- Purpose: keeps a rice cooker from sliding off the back of a pull-out shelf when the shelf is pushed home or stops hard.
- Datum: the shelf board's rear edge and upper face.
- The board is 334 mm wide, 318 deep and 15 thick.
- Room: the cooker needs 270 mm of the depth, which leaves 48 mm at the rear. An outlet hangs 90 mm above the board.
- Load: the cooker pushes backward with up to 50 N, about its own weight.
- It is seen and touched when the shelf is out, and gets wet when the cooker boils over, so nothing on top should collect water.
- 3,000 a year.

A low strip is enough, since the cooker only has to be caught at its foot. I saw it from 15 mm plywood and lay it flat: 15 mm high, 18 mm deep and as wide as the board, 334 mm. That leaves 300 mm of clear depth. It is cut 332 x 16 to take 1 mm edging all round.

Three screws come up from below, at the middle and 128 mm to each side. Their pilots are 3 mm across and 11 mm deep, so 4 mm of wood stays closed on top.

Pushed at its upper edge, the strip tips about its rear lower edge, 9 mm from the screws: 50 x 15 / 9 = 83 N, or 28 N a screw.

The model, in CadQuery:

```python
"""Tray lip. The origin is the middle of the strip's underside: on the shelf board's upper face, 9 mm in front of the board's rear edge."""

import cadquery as cq

board_t = 15
band_t = 1
width = 390
inner_x = width / 2 - board_t
screw_pilot = 3
lip_screw_l = 25
runner_t = 13
tray_w = 2 * (inner_x - runner_t)
lip_d = 18
lip_screw_x = (-128, 0, 128)

result = (
    cq.Workplane("XY")
    .box(tray_w - 2 * band_t, lip_d - 2 * band_t, board_t, centered=(True, True, False))
    .faces("<Z")
    .workplane(origin=(0, 0, 0))
    .pushPoints([(x, 0) for x in lip_screw_x])
    .hole(screw_pilot, lip_screw_l - board_t + 1)
)
```
